Shaft of a drone's propeller motor, in which the outer bell turns. The propeller's hub is screwed to the bell, so driving torque doesn't pass through the shaft.

Heights from the lower face of the lower bearing:
- two 6001 bearings (12 mm bore, 8 mm wide), at 0 to 8 and 19 to 27
- bell: 12 mm bore from 27 to 38, its top face at 38
- the hub, with a 16 mm bore, sits on that face and must be centred on the shaft
- a fixed floor at −3, not to be touched
- the propeller pulls the bell upward with up to 150 N, at up to 4,150 rpm
- the bearings are fitted from below
- pesticide mist reaches it

Make 1,800 a year.

The pull is upward, so the shaft gets a head. It lies on the bell's top face, and the bell cannot leave without taking the shaft along. The head is 15.95 mm in diameter and 3 mm high, and it also centres the hub. At the bottom a groove for a 12 mm circlip, 11.5 mm in diameter, passes the thrust to the lower bearing's inner ring. Over that section 150 N is only 1.4 MPa.

The bell's seat is 12.04 mm for a firm press. The bearing seats are 12.01 mm, a light one. Between them the shaft is waisted to 11.7 mm over a length of 10 mm. The upper ring comes from below and is first pressed over the lower seat; being 8 mm wide, it then runs free for 2 mm.

Stainless 303 turns well and resists the mist. Both bearing seats, the bell's seat and the head that centres the hub are turned in one chucking, because a propeller at 4,150 rpm shows any error between them. The end stops at −2.5, half a millimetre above the floor.

The part in build123d (millimetres):

```python
"""Motor shaft. The lower face of the lower bearing, the brief's zero, lies at z = 42 (MOTOR_Z)."""

from build123d import *

CASE_Z = (15.5, 38)
LID_T = 4
MOTOR_Z = CASE_Z[1] + LID_T
STATOR_H = 20
STATOR_Z = 49
BEARING_BORE = 12
BEARING_W = 8
CAP_TOP = 80
SHAFT_HEAD, SHAFT_END, SHAFT_PRESS, SHAFT_WAIST, CLIP_GROOVE = (16, 3), 39.5, 0.04, 11.7, (11.5, 1.1)  # DIN 471 groove


def outline(points, plane=Plane.XZ):
    with BuildSketch(plane) as flat:
        Polygon(*points, align=None)
    return flat.sketch


STATOR_TOP = STATOR_Z + STATOR_H
SHAFT_WAIST_Z = (MOTOR_Z + BEARING_W + 0.5, STATOR_TOP - BEARING_W - 0.5)


def motor_shaft_section():
    r, tight, head, groove = BEARING_BORE / 2 + 0.005, (BEARING_BORE + SHAFT_PRESS) / 2, (SHAFT_HEAD[0] - 0.05) / 2, CLIP_GROOVE[0] / 2
    top, (low, high) = CAP_TOP + SHAFT_HEAD[1], SHAFT_WAIST_Z
    return outline([(0, SHAFT_END), (r - 0.5, SHAFT_END), (r, SHAFT_END + 0.5), (r, MOTOR_Z - CLIP_GROOVE[1]), (groove, MOTOR_Z - CLIP_GROOVE[1]), (groove, MOTOR_Z), (r, MOTOR_Z),
                    (r, low), (SHAFT_WAIST / 2, low), (SHAFT_WAIST / 2, high), (r, high), (r, STATOR_TOP), (tight, STATOR_TOP + 1), (tight, CAP_TOP), (head, CAP_TOP), (head, top - 0.5), (head - 0.5, top), (0, top)])


with BuildPart() as shaft:
    revolve(motor_shaft_section(), Axis.Z)

result = shaft.part
```
